Datum: tip of an RJ45 plug's nose, contact side; y back, z up; mm.
- Locks the plug in its jack. A thumb press of 15 N at most frees it, and it must not snag when the cable is drawn through a ceiling.
- Jack: catch face at y 6.59, from z 8.4 up, 2.4 long. Width allowed: 6.1 ahead of the face, 3.25 through the catch, whose slot is 4.06.
- Rear support: 2.0 pin at y 16.6, z 9.3, in two lugs 3.7 to 5.0 from centre, 2.5 in radius. The cover's ears begin 6.15 from centre.
- Front support: nose roof at z 6.6, under a bridge that ends at y 1.6. Beneath it are grooves 4.8 wide, up to z 7.4 and forward to y -0.8; the slot above them is 3.45 wide.
- A 75 N tug on the plug acts at the catch.
- 750 matings, -40 to +80 °C, 300,000 a year.

A free end is what snags most easily, so this latch has none. It is an arched acetal strip, moulded in shape. Its rear ears turn on the pin, and 4.6 wide runners at the front slide forward in the grooves as the arch flattens.

The shoulders rise to z 9.2, which puts 0.8 behind the catch, and a ramp ahead of them lets the jack push the strip down. Behind the catch the neck widens from 3.25 to 4.2, which evens out its strain. Release is estimated at 7 N. A fin under the thumb boss lands on the nose after 1.0 and spares the neck a hard press.

In a tug the neck, 2.2 mm² at its least, sees 75 / 2.2 = 34 MPa before bending. A 6.1 wide plate meets the bridge after 0.6 and shares the load. The places beside the lug slots are stressed more, so a lasting load of 75 N is too much.

The model, in CadQuery:

```python
"""Latch."""

import cadquery as cq

EDGE = 0.3
CORNER = 0.4
PLAY = 0.1
NOSE_H = 6.6
KEY_W = 6.1
NECK_W = 3.25
LATCH_REACH = 5.89
SHOULDER_Z = 9.2
JACK_LIP = 2.4
STEP_BACK = 0.7
PIVOT_Y = 16.6
PIVOT_Z = 9.3
PIVOT_D = 2.0
LUG_X = (3.7, 5.0)
LUG_R = 2.5
SHOULDER_Y = STEP_BACK + LATCH_REACH
PAD_W, PAD_Y, PAD_Z, PAD_T, SLOT_X, SLOT_Y, PLATE_Y = 11.8, (11.2, 17.2), 11.8, 0.9, 3.4, 14.0, 2.2
THUMB_Y, THUMB_Z, RIB_Y, RIB = 12.4, 13.0, 15.0, (5.0, 0.9)
FLARE = (2.1, SHOULDER_Y + JACK_LIP)  # from the jack's face on the neck widens to this half width, which evens out its strain; a straight taper
TIP_Y, RUNNER_W, RUNNER_Y, RUNNER_Z, STOP_T, STOP_Z = -0.2, 4.6, 1.0, 7.25, 1.2, 7.6
LATCH_TOP = [(TIP_Y, RUNNER_Z), (STEP_BACK, RUNNER_Z + PLAY), (1.5, 7.7, 1), (5.0, 8.6, CORNER), (5.7, SHOULDER_Z, CORNER),
             (SHOULDER_Y, SHOULDER_Z), (8.1, 9.5, 2), (12.5, PAD_Z, 6), (PAD_Y[1], PAD_Z)]
LATCH_UNDER = [(TIP_Y, NOSE_H), (STEP_BACK, NOSE_H), (6.1, 8.1, 4), (8.3, 8.85, 3), (12.4, PAD_Z - PAD_T, 4), (PAD_Y[1], PAD_Z - PAD_T)]


def outline(*corners):
    """A polygon; a third number rounds that corner."""
    sketch = cq.Sketch().polygon([c[:2] for c in (*corners, corners[0])])
    for u, v, r in (c for c in corners if len(c) == 3):
        sketch = sketch.vertices(cq.selectors.NearestToPointSelector((u, v, 0))).fillet(r).reset()
    return sketch


def symmetric(*half):
    return [*half, *[(-u, *rest) for u, *rest in half[::-1]]]


def slab(width, *corners):
    """A side profile, extruded to a width centred on the YZ plane."""
    return cq.Workplane("YZ", origin=(-width / 2, 0, 0)).placeSketch(outline(*corners)).extrude(width)


tongue, ear = NECK_W / 2 - PLAY, LUG_X[1] + PLAY
latch = slab(PAD_W, *LATCH_TOP, *LATCH_UNDER[::-1])

# tongue, shouldered plate that bears on the bridge under a pull, neck, and the pad with its slots for the lugs
plan = outline(*symmetric((tongue, TIP_Y), (tongue, PLATE_Y), (KEY_W / 2, PLATE_Y), (KEY_W / 2, SHOULDER_Y), (NECK_W / 2, SHOULDER_Y, EDGE),
                          (NECK_W / 2, FLARE[1]), (FLARE[0], PAD_Y[0], 1.0), (PAD_W / 2, PAD_Y[0], 1.2), (PAD_W / 2, PIVOT_Y), (ear, PIVOT_Y), (ear, SLOT_Y, CORNER),
                          (SLOT_X, SLOT_Y, CORNER), (SLOT_X, PAD_Y[1], CORNER)))
latch = latch.intersect(cq.Workplane("XY").placeSketch(plan).extrude(THUMB_Z))

# runners keep the tongue in the bridge's grooves, and slide forward as the arch flattens
latch = latch.union(slab(RUNNER_W, *LATCH_UNDER[:2], (RUNNER_Y, NOSE_H + PLAY), (RUNNER_Y, RUNNER_Z), LATCH_TOP[0]))

# ears on the pivot pin, which keeps the shoulder in its place
rear = LUG_R - EDGE
ear_profile = outline(
    (-LUG_R, LUG_R), (-LUG_R - 1, LUG_R - 0.8), (-LUG_R, 0.8, 1), (-LUG_R, PLAY - LUG_R, 1.4), (rear, PLAY - LUG_R, 2), (rear, LUG_R, 2)
).circle((PIVOT_D + PLAY) / 2, mode="s")
lug = cq.Workplane("YZ", origin=(ear, PIVOT_Y, PIVOT_Z)).placeSketch(ear_profile).extrude(PAD_W / 2 - ear)
latch = latch.union(lug).union(lug.mirror("YZ"))

# a fin under the thumb lands on the nose and spares the neck a hard press
latch = latch.union(slab(STOP_T, (THUMB_Y - PLAY, PAD_Z - PAD_T / 2), (THUMB_Y, STOP_Z, 0.2), (THUMB_Y + PAD_T, STOP_Z, 0.2),
                         (SLOT_Y - EDGE, PAD_Z - PAD_T / 2)))

# thumb boss and grip rib
boss_foot = outline(*symmetric((2.2, PAD_Y[0] + 0.2, CORNER), (SLOT_X, SLOT_Y - 0.3, CORNER)))
boss_top = outline(*symmetric((2.0, THUMB_Y - 0.4, EDGE), (2.3, THUMB_Y + 0.4, EDGE)))
boss = (
    cq.Workplane("XY", origin=(0, 0, PAD_Z - 0.8))
    .placeSketch(boss_foot, boss_top.moved(cq.Location((0, 0, THUMB_Z - PAD_Z + 0.8))))
    .loft()
    .faces(">Z").edges().fillet(0.2)
)
rib = (
    cq.Workplane("XY", origin=(0, RIB_Y, PAD_Z))
    .slot2D(*RIB)
    .extrude(RIB[1] / 2)
    .faces(">Z").edges().fillet(EDGE)
)
latch = latch.union(boss).union(rib)

result = latch
```
